Floor and frame of a benchtop spin coater: wet bowl and drive at x<0, electrics at x>0. Positions (x,y) in mm from the seam's front end; slashes mean every combination.
- Top at z 32 above the bench; room (-340.8 to 285.8, 1.2 to 324.8). A wall's toes pass down at x -1.2 to 0, within 12 of front and rear; a gasket, x -7.2 to 4.8, lies between them.
- M8 feet (-298/243,35/291) carry 25 kg.
- M6 drive posts (-229/-35,127/199); M4 rib screws (-229/-35,35/81/245/291).
- Service access from below: (-195 to -52, 130 to 196); M4 cover screws (-196/-56,113/213).
- M4, welded housing brackets: (-315/-229/-35/40/220,13.2), (-328.8,63/163/263), (-13.2,113/213), (273.8,28/298).
- M4, manifold and rear panel: (-187/-155,306), (-231/-111,314).
- M4, electrics: (238,140/200/260), (158.5/221.5,250), (32/132,258), (55/205,184), (90/157/228,314), (70/160,21), (18,90/135/170), (85,161/218), (100,128), (167,284).
- M3, electrics: (125/190,150), (60/125/190,45/125).
- Heavy vapour escapes below the drive; nothing hot drops from the electrics.
- 120 a year.

The plate has to carry 25 kg, vent the drive downward and stay closed under the electrics. I cut it by laser from 5 mm 6061-T6, then bevel and tap it.

With all the weight midway between feet 541 mm apart, the moment is 245 × 541 / 4 = 33,000 N mm. The narrowest section, through the hatch, slots and screw holes, is 140 mm wide: 33,000 / (140 × 5² / 6) = 57 MPa, against a yield of about 275. Steel would add 0.9 dm³ × 5.1 kg/dm³ = 4.6 kg. Five millimetres also gives an M4 screw seven turns of thread, so the electrics need no nuts below.

A hatch of 152 × 86 mm opens the service area. Twenty-six slots of 7 × 46 mm, in two rows between the ribs, let vapour sink out. The bracket holes are 5.5 mm for M4 screws, because welded brackets scatter. The edges have 0.5 mm bevels, and two notches pass the wall's toes.

CAD program (CadQuery, mm):

```python
"""Base plate. Closed under the electrics, so that nothing hot can drop on the bench; slotted under the drive, where no heavy vapour may gather. Here z = 0 is the plate's top, 32 above the bench."""

import math

import cadquery as cq

CLEAR = {3: 3.4, 4: 4.5, 5: 5.5, 6: 6.6}  # ISO 273, medium
EDGE = 0.5
SHEET = 1.2
DEPTH = 326
CABINET_W = 342
AXIS_X, AXIS_Y = -CABINET_W / 2, DEPTH / 2
CONSOLE_W = 287
BASE_T, BASE_INSET, BASE_CORNER_R = 5, 2, 4
BULKHEAD_TOE, BASE_NOTCH_W = 12, 10
VENT_L, VENT_W, VENT_PITCH, VENTS, VENT_ROW_PITCH = 46, 7, 12, 13, 176
FOOT_INSET_X, FOOT_INSET_Y = 44, 35
FEET = [(x, y) for y in (FOOT_INSET_Y, DEPTH - FOOT_INSET_Y) for x in (FOOT_INSET_X - CABINET_W, CONSOLE_W - FOOT_INSET_X)]
TAB_HOLE = 12
CABINET_TABS = [  # x, y, heading: beside the feet, the ribs' ends and the drive's posts, so that the walls carry the base
    *[(x, SHEET, 90) for x in (-315, -229, -35)], *[(SHEET - CABINET_W, AXIS_Y + y, 0) for y in (-100, 0, 100)], *[(-SHEET, AXIS_Y + y, 180) for y in (-50, 50)]]
CONSOLE_TABS = [*[(x, SHEET, 90) for x in (40, 220)], *[(CONSOLE_W - SHEET, AXIS_Y + y, 180) for y in (-135, 135)]]
PANEL_SCREW_INSET = 12
PANEL_FOOT_PITCH = 120
PANEL_FOOT_SCREWS = [(AXIS_X + side * PANEL_FOOT_PITCH / 2, DEPTH - PANEL_SCREW_INSET) for side in (-1, 1)]
MOTOR_X = 90
PLATE_X, PLATE_L, PLATE_W, PLATE_CORNER_R = 39, 214, 92, 10
RIB_SCREW_PITCHES = (164, 256)
DRIVE_POST_PITCH = (PLATE_L - 2 * PLATE_CORNER_R, PLATE_W - 2 * PLATE_CORNER_R)
HATCH = (152, 86)
HATCH_X = MOTOR_X / 2
SEAL_COVER_SCREW_PITCH = (140, 100)
MANIFOLD_AT = (AXIS_X, 354)
VALVE_Y = -48
MANIFOLD_SCREW_PITCH = 32
BRACKET_HOLE = 16
CARRIER_X = 254
CARRIER_FOOT_Y = (140, 200, 260)
RESISTOR_SCREW_PITCH = 65
RESISTOR_AT = (157.5, 150)
FILTER_SCREW_PITCH = 63
FILTER_AT = (190, 250)
RAIL_SCREW_PITCH = 100
RAIL_AT = (82, 258)
DUCT_SCREW_PITCH = 150
DUCT_AT = (130, 184)
CONTROLLER_SCREW_PITCH = (65, 80)
CONTROLLER_AT = (125, 85)
CONTROLLER_HOLES = [(i * CONTROLLER_SCREW_PITCH[0], j * CONTROLLER_SCREW_PITCH[1] / 2) for i in (-1, 0, 1) for j in (-1, 1)]
ANCHOR_SCREW = 10
FRONT_LANE_Y, SIDE_LANE_X = 31, 28  # the 24 V loom's way round the controller board
ANCHORS_AT = {  # on the base: x, y, heading
    "button": (160, FRONT_LANE_Y, 180), "front": (70, FRONT_LANE_Y, 180), "corner": (SIDE_LANE_X, 90, 90), "fork": (SIDE_LANE_X, 135, 90), "relay": (SIDE_LANE_X, 170, 90),
    "coil": (85, 208, 0), "cut-out": (100, 138, 180), "resistor": (85, 151, 0), "neutral": (157, 284, -90)}
BONDS_AT = [(x, 314) for x in (90, 228, 157)]  # earth screws in the bare base: rail, console, rear panel


def corners_of(middle, length, width):
    return [(middle[0] + i * length / 2, middle[1] + j * width / 2) for i in (-1, 1) for j in (-1, 1)]


def pair(middle, pitch):
    return [(middle[0] + side * pitch / 2, middle[1]) for side in (-1, 1)]


def along(x, y, heading, distance):
    """The point at a distance from x, y in the direction of the heading."""
    angle = math.radians(heading)
    return (x + distance * math.cos(angle), y + distance * math.sin(angle))


def rounded_block(places, length, width, radius):
    """Blocks of the base's thickness with rounded corners, centred on the places."""
    return cq.Workplane("XY").pushPoints(places).rect(length, width).extrude(-BASE_T).edges("|Z").fillet(radius)


TAB_HOLES = [along(*tab, TAB_HOLE) for tab in CABINET_TABS + CONSOLE_TABS]
DRIVE_POSTS = corners_of((AXIS_X + PLATE_X, AXIS_Y), *DRIVE_POST_PITCH)
RIBS = pair((AXIS_X + PLATE_X, AXIS_Y), DRIVE_POST_PITCH[0])
RIB_SCREWS = [(x, y + side * pitch / 2) for x, y in RIBS for pitch in RIB_SCREW_PITCHES for side in (-1, 1)]
ANCHOR_SCREWS = [along(x, y, heading + 90, ANCHOR_SCREW) for x, y, heading in ANCHORS_AT.values()]
RESISTOR_SCREWS, FILTER_SCREWS = pair(RESISTOR_AT, RESISTOR_SCREW_PITCH), pair(FILTER_AT, FILTER_SCREW_PITCH)
RAIL_SCREWS, DUCT_SCREWS = pair(RAIL_AT, RAIL_SCREW_PITCH), pair(DUCT_AT, DUCT_SCREW_PITCH)
CONTROLLER_SCREWS = [(CONTROLLER_AT[0] + x, CONTROLLER_AT[1] + y) for x, y in CONTROLLER_HOLES]
SEAL_COVER_SCREWS = corners_of((AXIS_X + HATCH_X, AXIS_Y), *SEAL_COVER_SCREW_PITCH)
BRACKET_SCREWS = [(CARRIER_X - BRACKET_HOLE, y) for y in CARRIER_FOOT_Y]
MANIFOLD_HOLES = pair((MANIFOLD_AT[0], MANIFOLD_AT[1] + VALVE_Y), MANIFOLD_SCREW_PITCH)

outline = rounded_block([((CONSOLE_W - CABINET_W) / 2, DEPTH / 2)], CABINET_W + CONSOLE_W - 2 * BASE_INSET, DEPTH - 2 * BASE_INSET, BASE_CORNER_R)
# the bulkhead's toes
notches = rounded_block([(-SHEET, 0), (-SHEET, DEPTH)], BASE_NOTCH_W, 2 * (BULKHEAD_TOE + BASE_INSET), BASE_INSET)
# under the seal block, both pulleys and the motor's screws
hatch = rounded_block([(AXIS_X + HATCH_X, AXIS_Y)], *HATCH, BASE_CORNER_R)
vents = (
    cq.Workplane("XY", origin=(AXIS_X + PLATE_X, AXIS_Y, 0))
    .rarray(VENT_PITCH, VENT_ROW_PITCH, VENTS, 2)
    .slot2D(VENT_L, VENT_W, 90)
    .extrude(-BASE_T)
)

plate = outline.cut(notches).cut(hatch).cut(vents).faces("|Z").edges().chamfer(EDGE)

result = (
    plate
    .pushPoints(FEET).hole(8)
    .pushPoints(DRIVE_POSTS).hole(CLEAR[6])
    .pushPoints(TAB_HOLES).hole(CLEAR[5])  # wide, for the welded tabs' scatter
    .pushPoints(SEAL_COVER_SCREWS).hole(4)
    .pushPoints(MANIFOLD_HOLES).hole(CLEAR[4])
    .pushPoints([*BRACKET_SCREWS, *FILTER_SCREWS, *RAIL_SCREWS, *DUCT_SCREWS, *ANCHOR_SCREWS, *PANEL_FOOT_SCREWS, *BONDS_AT]).hole(4)
    .pushPoints(RIB_SCREWS).hole(4)
    .pushPoints([*RESISTOR_SCREWS, *CONTROLLER_SCREWS]).hole(3)
)
```
